A cartridge heater sits in a blind bore in a metal block at 150 °C, and must not creep out as it heats and cools. This part holds it in. The heater's sheath is 10 mm across and ends 0.3 mm or less from flush with the block's face; an 8 mm end piece with the leads stands out 6 mm beyond. An M4 thread lies in the same face, 16 mm above the heater's axis. The block's lower edge is 10 mm below that axis, and a sensor leaves 13 mm free to one side. Each machine has two heaters, so 240 are needed a year.

The heater weighs about 50 g and pushes only by thermal creep, so a small flat tab is enough. It is laser-cut from 2 mm stainless 304, which keeps its strength and does not scale at 150 °C.

The lower hole decides whether it works. At 8.5 mm it passes the 8 mm end piece with 0.25 mm all round, yet covers the 10 mm sheath by 0.75 mm all round. The heater can move by no more than the slack in its bore, and the leads come straight out.

A 4.5 mm hole 16 mm higher takes the M4 screw. The tab is 15 × 31 mm with rounded corners. It reaches 7.5 mm below and to each side of the heater's axis, which stays on the block's face and clear of the sensor.

The model, in CadQuery:

```python
"""Heater keeper."""

import cadquery as cq

SHEET = 2  # the tab's thickness
KEEPER_PITCH = 16
CLEAR = {3: 3.4, 4: 4.5, 5: 5.5, 6: 6.6, 8: 9, 12: 12.5}  # clearance holes


keeper = (
    cq.Workplane("XY")
    .center(0, KEEPER_PITCH / 2)
    .rect(15, KEEPER_PITCH + 15)
    .extrude(SHEET)
    .edges("|Z")
    .fillet(3)
)
# passes the leads, and stops the sheath
keeper = keeper.cut(cq.Workplane("XY").circle(8.5 / 2).extrude(SHEET))
keeper = keeper.cut(
    cq.Workplane("XY").center(0, KEEPER_PITCH).circle(CLEAR[4] / 2).extrude(SHEET)
)

result = keeper
```
